Sheet for the stator core of a 48 V servo motor with ten rotor poles, 3.82 N·m peak and 3,500 rpm. The bonded core is 30.6 mm long; about 255,000 sheets a year.

- The core is shrunk, and bonded with retaining compound, into an aluminium bore of 56 H6 that runs near 100 °C. The bore's wall is thin and bears at most 0.045 mm of interference.
- At 150° the bore has a groove 3.4 mm wide at its narrow end, reaching R29.4, to take torque.
- The rotor is 33.2 mm across and needs 0.4 mm of air.
- Twelve coils, one a tooth, each of 30 turns of 0.75 mm wire over 0.2 mm liners. They must be packed tightly, with no lane left between them for a winding needle.

At 3,500 rpm the field alternates at 292 Hz, so the sheet is thin: M270-35A, 0.35 mm, with bonding varnish at a 0.36 mm pitch. The quantity pays for a progressive die.

Tight coils need open access to each tooth. The ring is therefore sheared between teeth down to eleven hinges, about 0.5 mm thick, at the rim. The stack opens out for winding and closes again; the chain's ends meet at 150°, in a weld groove.

Teeth are 4.6 mm wide. The back iron is 2.5 mm, a little over the half tooth's flux that it carries, and drops to 2.0 mm at the hinge reliefs and 1.5 mm under the weld groove. Both are less than the half tooth's 2.3 mm, so the iron saturates there first. Slot mouths are 2 mm.

The outside is 56.045 mm, for 0.026 to 0.045 mm of grip, less the closed core's own tolerance, which must lie wholly below that size. Heat uses the grip up, so a tab 3 mm wide and 1 mm high stands at the weld and bears in the bore's groove.

CAD program (CadQuery, mm):

```python
"""Stator lamination."""

import math

import cadquery as cq

SLOTS = 12
STATOR_D, STATOR_BORE = 56, 34
STATOR_SHRINK = 0.045  # the housing's thin walls bear no more, so the tab takes the torque when they are hot
SHEET_T = 0.35
TOOTH_W, TOOTH_NECK_X, TOOTH_ROOT_X = 4.6, 17.75, 25.35
SLOT_MOUTH_W, SLOT_LIP_R, SLOT_FLOOR_R, SLOT_CORNER_R = 2, 17.55, 25.5, 0.5
HALF_PITCH = 180 / SLOTS
SLOT_ANGLES = [360 / SLOTS * k for k in range(SLOTS)]
SLIT_W, HINGE_R, HINGE_W, HINGE_L = 0.02, 27.25, 0.5, 1.5  # a slit runs from each slot to its hinge's relief; it is sheared and has no width
TAB_ANGLE, TAB_W, TAB_H, TAB_PLAY = 150, 3, 1, 0.2  # where the chain's ends meet
HINGE_ANGLES = [angle for angle in SLOT_ANGLES if angle != TAB_ANGLE]


def turned(x, y, angle):
    a = math.radians(angle)
    return x * math.cos(a) - y * math.sin(a), x * math.sin(a) + y * math.cos(a)


SLOT_SIDE = [(STATOR_BORE / 2 - 1, SLOT_MOUTH_W / 2), (SLOT_LIP_R, SLOT_MOUTH_W / 2), *[turned(x, -TOOTH_W / 2, HALF_PITCH) for x in (TOOTH_NECK_X, TOOTH_ROOT_X)]]
SLOT_CORNERS = [*[(x, -y) for x, y in SLOT_SIDE], (SLOT_FLOOR_R, 0), *SLOT_SIDE[::-1]]

slot = (
    cq.Workplane("XY")
    .polyline(SLOT_CORNERS)
    .close()
    .extrude(SHEET_T)
    .edges("|Z")
    .edges("<Y or >Y")
    .fillet(SLOT_CORNER_R)
)

tab = (
    cq.Workplane("XY")
    .box(2 * TAB_H, TAB_W, SHEET_T, centered=(True, True, False))
    .edges("|Z")
    .fillet(TAB_PLAY)
    .translate((STATOR_D / 2, 0, 0))
    .rotate((0, 0, 0), (0, 0, 1), TAB_ANGLE)
)

hinges = [cq.Location((0, 0, 0), (0, 0, 1), angle) * cq.Location((HINGE_R, 0, 0)) for angle in HINGE_ANGLES]

lamination = (
    cq.Workplane("XY")
    .circle((STATOR_D + STATOR_SHRINK) / 2)
    .circle(STATOR_BORE / 2)
    .extrude(SHEET_T)
    .union(tab)
    .polarArray(0, 0, 360, SLOTS)
    .eachpoint(slot, combine="cut")
    .polarArray((SLOT_LIP_R + HINGE_R) / 2, 0, 360, SLOTS)
    .rect(HINGE_R - SLOT_LIP_R, SLIT_W)
    .cutThruAll()
    .pushPoints(hinges)
    .slot2D(HINGE_L, HINGE_W, 90)
    .cutThruAll()
    .polarArray(HINGE_R + TAB_H, TAB_ANGLE, 360, 1)  # groove for the weld
    .slot2D(2 * TAB_H + HINGE_W, HINGE_W)
    .cutThruAll()
)

result = lamination
```
